- Carries a mower's blade motor and slides up and down to set the cutting height. 100,000 a year.
- Datum: the blade axis and the blade plane, which moves from 20 to 50 above the lawn; y forward, mm.
- Motor: 42 across, 52 long, 16 pilot, three M3 screws on radius 14; its face is at 30.
- Rails: 6 mm, at x ±44, y 44, free between 81 and 174 above the lawn.
- A cam that turns about x 0, y 64 lifts the cup at x 0, y 44 to 47. Its ramp rises 30 in 270°; at the lowest cut it is 101 above the blade plane.
- A fixed ring, 64.9 inside, surrounds the cup from 99.5 to 113 above the lawn; its screw heads reach 115.3.
- Below, at 26, a guard with three 3.5 screws on radius 25, at 30, 150 and 270° from the x axis, and a rubber seal's foot.
- The module weighs about 7 N, centred on the blade axis. Wet under the cup's floor and outside the rubber seal; the cup's wall, the rails and the cam are dry.

The cup must not jam, although its weight hangs 44 mm behind the rails. The lifting finger stands within 3 mm of their line, so it hardly tips the cup fore and aft. The free rail is 93 mm long; less 30 mm of travel and 0.8 mm of clearance, that leaves guides of 62 mm. Only the closer-bored guide bears, and the weight hangs 44 mm behind it and 44 mm to its side, 62 mm in all. On its way down the cup binds when friction exceeds 62 / (2 × 62) = 0.5. On its way up the finger carries the weight from 44 mm to that guide's side, and the limit is 62 / (2 × 44) = 0.7. Dry PP on steel has 0.3 to 0.4, so the cup slides.

One guide is bored 6.2 mm and locates the cup. The other is 6.7 mm and takes up error in the rails' spacing. Both are cored to about 5.5 mm from each end, because solid bosses of 12.6 mm would hold voids. They are drilled to size after moulding, because a moulded bore this long would need draft.

The rest is one injection moulding in PP-GF30, with a 2.8 mm wall. It widens from 61 mm at the foot to 64 mm at the top, and still passes the ring over its whole travel. The floor is open only for the motor's pilot and screws, and three 1 mm collars leave room for a gasket under the motor. The finger ends in a 6 mm round that rides the ramp, and a slot in the rear wall lets the cable out.

The part in CadQuery (millimetres):

```python
"""Motor cup. The origin is on the blade axis, in the blade plane.

DISC_Y, KNOB_Y and RAIL_Y are measured from the mower's drive axle, RAMP_Z and RAIL_SEAT from the lawn.
"""

import math
import cadquery as cq

DISC_Y = -110
CUT_LOW = 20
CUT_HIGH = 50
KNOB_Y, KNOB_SWEEP = -46, 270
ROOT_R = 0.8
MOTOR_BOLTS = 14
GUARD_BOLTS = 25
RAIL_X, RAIL_Y = 44, -66  # the rails stand in line with the point where the cam lifts
RAMP_Z = 121
RAMP_R = 20
PILOT = {2.9: 2.3, 3.5: 2.75, 4.2: 3.3}  # for thread-forming screws in plastic


def polar(r, angle):
    return r * math.cos(math.radians(angle)), r * math.sin(math.radians(angle))


def slope(degrees):
    return math.tan(math.radians(degrees))


def turned(points, at=(0, 0)):
    """An outline (radius, z) revolved about z."""
    return cq.Workplane("XZ", origin=(*at, 0)).polyline(points).close().revolve()


def post(at, d, z0, z1, draft=0):
    """A boss or pin of diameter d at z0, narrowing toward z1 by its draft."""
    return turned([(0, z0), (d / 2, z0), (d / 2 - abs(z1 - z0) * slope(draft), z1), (0, z1)], at)


def bore(at, d, z0, z1, lead=0.5):
    """A hole that opens at z0 with a lead-in."""
    way = math.copysign(1, z1 - z0)
    return turned([(0, z0 - way * 0.05), (d / 2 + lead + 0.05, z0 - way * 0.05), (d / 2, z0 + way * lead), (d / 2, z1), (0, z1)], at)


def rib(a, b, t, z0, z1, draft=0.6):
    """A rib from a to b, t thick at its root z0."""
    length, inset = math.dist(a, b), abs(z1 - z0) * slope(draft)
    middle = ((a[0] + b[0]) / 2, (a[1] + b[1]) / 2, z1)
    return (
        cq.Workplane(cq.Plane(middle, (b[0] - a[0], b[1] - a[1], 0), (0, 0, 1)))
        .rect(length - 2 * inset, t - 2 * inset)
        .workplane(offset=z0 - z1)
        .rect(length, t)
        .loft(ruled=True)
    )


CUP_Z = 26
CUP_FLOOR = 29
CUP_TOP = 123.6
CUP_R = 30.5
FINGER_R = 3
MOTOR_Z = CUP_FLOOR + 1
MOTOR_PILOT = 16
MOTOR_COLLAR = 5.6
RAIL_SEAT = 81
RAIL_BORES = {(RAIL_X, RAIL_Y - DISC_Y): 6.2, (-RAIL_X, RAIL_Y - DISC_Y): 6.7}  # the wider one takes up the error in their spacing
EAR_Z, WEB_Z = RAIL_SEAT - CUT_LOW + 0.4, 97  # the guides are 62 long and the load hangs 62 from the one that bears: it slides down up to a friction of 0.5


def cable_way():
    return (
        cq.Workplane("XZ", origin=(0, -20, 0))
        .polyline([(-7, CUP_TOP + 1), (-5, 86), (5, 86), (7, CUP_TOP + 1)])
        .close()
        .extrude(14)
        .edges("|Y")
        .edges("<Z")
        .fillet(4)
    )


def ramp_rise():
    """Rise of the height cam for each radian."""
    return (CUT_HIGH - CUT_LOW) / math.radians(KNOB_SWEEP)


nose = RAMP_Z - CUT_LOW + FINGER_R / math.cos(math.atan(ramp_rise() / (RAMP_R - 3)))
guard = [polar(GUARD_BOLTS, a) for a in (30, 150, 270)]
motor = [polar(MOTOR_BOLTS, a) for a in (90, 210, 330)]

cup = post((0, 0), 2 * CUP_R, CUP_Z, CUP_TOP, -0.8)

# ears for the rails, each on its web
for at in RAIL_BORES:
    cup = cup.union(post(at, 12.6, CUP_TOP, EAR_Z, 0.6))
web = rib(polar(CUP_R - 1, 45), (RAIL_X - 3, RAIL_Y - DISC_Y - 3), 3.6, CUP_TOP, WEB_Z)
cup = cup.union(web).union(web.mirror("YZ"))
cup = cup.edges().filter(lambda e: WEB_Z + 1 < e.Center().z < CUP_TOP - 1).fillet(ROOT_R)

# the finger that rides on the cam
reach = KNOB_Y - DISC_Y - RAMP_R + 3.6
finger = (
    cq.Workplane("XZ", origin=(0, reach, nose))
    .circle(FINGER_R)
    .extrude(reach - (CUP_R - 1))
    .intersect(rib((0, 0), (0, 60), 2.8, nose - 4, nose + 0.5, -0.6))
)
cup = cup.union(rib((0, CUP_R - 1), (0, reach), 3.2, CUP_TOP, nose)).union(finger)

# the inside, with bosses for the guard's screws
cavity = post((0, 0), 2 * CUP_R - 5.6, CUP_FLOOR, CUP_TOP + 1, -0.8).faces("<Z").edges().fillet(1.4)
for at in guard:
    cavity = cavity.cut(post(at, 7.2, CUP_FLOOR - 1, CUP_FLOOR + 9, 1))
cup = cup.cut(cavity).cut(cable_way())

# motor seat
for at in motor:
    cup = cup.union(post(at, MOTOR_COLLAR, CUP_FLOOR, MOTOR_Z))
cup = cup.cut(post((0, 0), MOTOR_PILOT + 0.1, CUP_Z - 1, MOTOR_Z))
for at in motor:
    cup = cup.cut(post(at, 3.3, CUP_Z - 1, MOTOR_Z + 1))

# bores for the rails and the guard's screws
for at, d in RAIL_BORES.items():
    for z in (CUP_TOP, EAR_Z):
        cup = cup.cut(bore(at, d, z, WEB_Z))
for at in guard:
    cup = cup.cut(bore(at, PILOT[3.5], CUP_Z, CUP_FLOOR + 7.5))

result = cup
```
